- Spaces 23 balls of 3.5 mm in a ball bearing that a cam holds oval; the balls' mean circle is 36.9 mm.
- On the oval, each ball runs up to 0.13 mm ahead of and behind its even place.
- Radial room: the inner ring bulges to radius 17.18 at the lobes, and the outer ring closes in to 19.74 between them.
- Behind the balls, a collar on the cam, 37.5 mm across, lies 3.4 mm from their centres. In front there is no stop, and nothing may pass the rings' faces, 2.5 mm ahead of the centres.
- It goes in from the rear, after balls and rings are together.
- The input turns at 2,000 rpm, in grease, at up to 70 °C.
- One per bearing: 3,000 a year.

The balls are already in place when the cage arrives, so it has to be a comb: a closed back with fingers that slide in between them. That shape also leaves a mould straight, with 1° of draft on the walls. I mould it in PA6-GF30, because the fingers are slim and the glass keeps them stiff when warm.

The wall is 2.1 mm, from radius 17.4 to 19.5, which clears both rings by over 0.2 mm at their closest. Pockets are 4.0 mm wide for 3.5 mm balls. The 0.25 mm on each side covers the 0.13 that a ball gains or loses on the oval. What remains is a finger about 0.7 mm thick at its inner edge.

The back is 1.2 mm thick behind the pockets and ends 0.2 mm from the collar, which keeps the cage in. At 4.8 mm high, the fingers end 1.6 mm ahead of the ball centres, inside the rings' faces.

The part in CadQuery (millimetres):

```python
"""Cage. A comb: its back lies toward the cam's collar, its fingers stand between the balls.

The back's rear face is on z = 0, 3.2 behind the balls' centres; +Z points to the front.
"""

import math
import cadquery as cq

BALL_D, BALL_COUNT, BALL_PCD = 3.5, 23, 36.9
CAGE_WALL, CAGE_BACK, CAGE_H = 2.1, 1.2, 4.8
CAGE_POCKET = BALL_D + 0.5  # on the oval each ball runs up to 0.13 ahead and behind
CAGE_DRAFT = 1


def section(points):
    """A half section for revolving, from (radius, z) corners."""
    return cq.Workplane("XZ").polyline(points).close()


r, half, lean = BALL_PCD / 2, CAGE_WALL / 2, math.tan(math.radians(CAGE_DRAFT))
pocket = (
    cq.Workplane("YZ", origin=(0, 0, CAGE_BACK + CAGE_POCKET / 2))
    .moveTo(-CAGE_POCKET / 2, 0)
    .threePointArc((0, -CAGE_POCKET / 2), (CAGE_POCKET / 2, 0))
    .lineTo(CAGE_POCKET / 2 + lean * CAGE_H, CAGE_H)
    .lineTo(-CAGE_POCKET / 2 - lean * CAGE_H, CAGE_H)
    .close()
    .extrude(CAGE_WALL, both=True)
)
pockets = (
    cq.Workplane("XY")
    .polarArray(r, 0, 360, BALL_COUNT)
    .eachpoint(lambda loc: pocket.val().moved(loc))
)
cage = (
    section([(r - half, 0), (r + half, 0), (r + half - lean * CAGE_H, CAGE_H), (r - half + lean * CAGE_H, CAGE_H)])
    .revolve(360, (0, 0, 0), (0, 1, 0))
    .cut(pockets)
)

result = cage
```
